The moving rod of an actuator exposed to dust and splashes carries 6 kN in push and pull, and 15 kN in a stall. Its rear face, the datum, is clamped to a travelling nut whose 24 × 1.5 thread enters 13.5 mm. A lead screw with a 21.6 mm guide on its tip runs inside, reaching 204.5 mm with the rod in. A plug, 39 mm long with a 24 × 1.5 thread, a 24.46 mm pilot and a 26 mm rim 2 mm thick, closes the front and holds the rod end. Behind its pilot the plug has a 21.8 mm neck, 8.5 to 15 mm from the rod's tip, and from there a 3 mm passage leads to its inner end. The rod slides in a bush of 30 mm bore, and past it a wiper, in a fixed head that ends at 237 mm with the rod in. A grease gun must reach the inside in that position. 1,500 a year are needed.

The screw has to run inside, so the rod is a steel tube, S355, turned at its ends, ground and hard chromed against rust and the wiper's rubbing.

It is ground to 29.9 mm before chroming, for the 30 mm bush. The 22 mm bore clears the screw's guide by 0.2 mm all round. Both ends have the same 24 × 1.5 thread with a relief behind it. The rear relief is 24.4 mm across and leaves 234 mm², so a stall makes 64 MPa.

The length is 258 mm, which leaves 21 mm outside the head with the rod in. A 4 mm cross hole lies 11 mm from the tip, 8 mm clear of the head. It takes the screw that locks the plug, and with that screw out it is the way in for grease.

At the front a step receives the plug's rim, and a plain 24.5 mm bore centres its pilot.

CAD program (CadQuery, mm):

```python
"""Push rod."""

import cadquery as cq

OVERTRAVEL = 5  # from a switch's trip point to the hard stop
RELIEF_W = 3
RELIEF_OVER = 0.4
BARREL_FRONT = -47.5
SOCKET_L = 16
NUT_X = BARREL_FRONT + SOCKET_L - OVERTRAVEL
NUT_SEAT_END = 35.5
MAGNET_FRONT = NUT_X - NUT_SEAT_END
STOP_LIP = 5
ROD_D, ROD_BORE = 30, 22
ROD_PLAY = 0.1  # ground off the rod; its chrome takes 0.04 of it
ROD_REAR, ROD_TIP = MAGNET_FRONT - STOP_LIP, -335
ROD_THREAD, ROD_THREAD_L = 24, 18
ROD_LOCK_BACK = 11
PLUG_L, PLUG_RIM_D, PLUG_RIM_T = 39, 26, 2
PLUG_PILOT_D, PLUG_PILOT_L = 24.5, 15


def outline(corners):
    """The points of a turned half section, from corners (diameter, z) or (diameter, z, chamfer)."""
    spots = [cq.Vector(c[0] / 2, c[1]) for c in corners]
    points = []
    for k, corner in enumerate(corners):
        if len(corner) == 2:
            points.append(spots[k])
        else:
            points += [spots[k] + (other - spots[k]).normalized() * corner[2] for other in (spots[k - 1], spots[(k + 1) % len(spots)])]
    return [(p.x, p.y) for p in points]


def rod_section():
    length, relief, outside = ROD_REAR - ROD_TIP, ROD_THREAD + RELIEF_OVER, ROD_D - ROD_PLAY
    floor = length - PLUG_L - RELIEF_W - 1
    return [(ROD_THREAD, 0, 0.3), (outside, 0, 0.3), (outside, length, 1), (PLUG_RIM_D + 0.1, length), (PLUG_RIM_D + 0.1, length - PLUG_RIM_T), (PLUG_PILOT_D, length - PLUG_RIM_T),
            (PLUG_PILOT_D, length - PLUG_PILOT_L), (ROD_THREAD, length - PLUG_PILOT_L), (ROD_THREAD, floor + RELIEF_W), (relief, floor + RELIEF_W), (relief, floor), (ROD_BORE, floor),
            (ROD_BORE, ROD_THREAD_L + RELIEF_W), (relief, ROD_THREAD_L + RELIEF_W), (relief, ROD_THREAD_L), (ROD_THREAD, ROD_THREAD_L)]


rod = cq.Workplane("XZ").polyline(outline(rod_section())).close().revolve(360, (0, 0, 0), (0, 1, 0))
lock_hole = (
    cq.Workplane("YZ", origin=(ROD_D / 2, 0, ROD_REAR - ROD_TIP - ROD_LOCK_BACK))
    .circle(4 / 2)
    .extrude(-4)
)

result = rod.cut(lock_hole)
```
